- Anchors the single thumb screw that holds a fan and its hood on top of a finned tower.
- Datum: underside at the screw's axis; fan at −y, z up.
- Fins: folded edges support the part at z 0; the first full fin surface lies at z −1.6, with a 10 mm hole on the axis. The stack is 90 mm wide.
- Ten 6 mm heat-pipe legs pass through at x ±23; y −17.5, −6.5, 4.5, 15.5, 26.5, and are soldered to the part.
- The hood's flat underside lies at z 1.5.
- Nut: M3 blind rivet nut, head 8 x 0.8 mm, hole 5 mm, for sheet of 0.5 to 2 mm. A 0.6 mm clip on the screw lies between its head and the hood.
- Rivet heads reach back to y −24.9 at |x| above 37.6.
- Two guides on the hood slide down past the part's front corners as the hood is lowered; they lie at |x| 33.8 to 34.6 and reach back to y −21.1.
- Load: about 6 N from a 4 g shock, plus the screw's pull.
- 50,000 a year.

The hood must lie flat at z 1.5, yet a nut head and a clip have to fit beneath it. A 1.5 mm sheet of aluminium 5052 fills the height between fins and hood and suits the nut's grip. At the axis it is embossed into a well 1.4 mm deep, exactly the 0.8 mm head plus the 0.6 mm clip, so the screw clamps the hood on a solid pile.

The well's floor is 9 mm across for the 8 mm head. Its underside reaches z −1.4 and stays 0.2 mm above the first fin.

Ten holes of 6.2 mm leave 0.1 mm of solder round each leg, and nickel plating lets the sheet take it. The front corners step back to y −21, clear of the rivet heads and, by 0.1 mm, of the hood's guides. Piercing, embossing and blanking are all done in one progressive die, with no bends.

The part in FreeCAD (millimetres):

```python
"""Top plate."""

import FreeCAD as App
import Part
from FreeCAD import Vector

CLIP_T = 0.6
PIPES = 5
PIPE_SEAT = 6.2  # the holes leave 0.1 of solder round the pipe
LEG_PITCH = 11
LEG_X = 23
LEG_MIDDLE = 4.5
LEG_Y = [LEG_MIDDLE + LEG_PITCH * (i - (PIPES - 1) / 2) for i in range(PIPES)]
LEGS = [(x, y) for x in (-LEG_X, LEG_X) for y in LEG_Y]
FIN_W = 90
FIN_REAR = 32
FIN_FRONT = -25.5
RAIL_Y = -21
STEP = [(27.5, FIN_FRONT), (32, RAIL_Y), (FIN_W / 2, RAIL_Y)]  # front corners, clear of the rivet heads and the hood's guides
PLATE_T, PLATE_R = 1.5, 2  # it lies on the fins' folded edges and carries the hood
NUT_HEAD_T = 0.8
NUT_HOLE = 5
WELL_D, WELL_H = 9, NUT_HEAD_T + CLIP_T  # the nut's head and the thumb screw's clip fill it, and the hood is clamped on them


def both_sides(half):
    """Corners (x, y) of a right half, followed by their mirror images."""
    return half + [(-x, y) for x, y in reversed(half)]


PLATE_OUTLINE = both_sides([*STEP, (FIN_W / 2, FIN_REAR)])

well = Part.makeCone(WELL_D / 2, WELL_D / 2 + WELL_H, WELL_H, Vector(0, 0, -WELL_H))

corners = [Vector(x, y, 0) for x, y in PLATE_OUTLINE]
plate = Part.Face(Part.makePolygon(corners + corners[:1])).extrude(Vector(0, 0, PLATE_T))
upright = [e for e in plate.Edges if abs(e.Vertexes[0].Z - e.Vertexes[-1].Z) > PLATE_T / 2]
plate = plate.makeFillet(PLATE_R, upright)
plate = plate.fuse(well).cut(well.translated(Vector(0, 0, PLATE_T)))

holes = [Part.makeCylinder(NUT_HOLE / 2, WELL_H + PLATE_T, Vector(0, 0, -WELL_H))]
holes += [Part.makeCylinder(PIPE_SEAT / 2, PLATE_T, Vector(x, y, 0)) for x, y in LEGS]
plate = plate.cut(holes)

result = plate
Part.show(result)
```
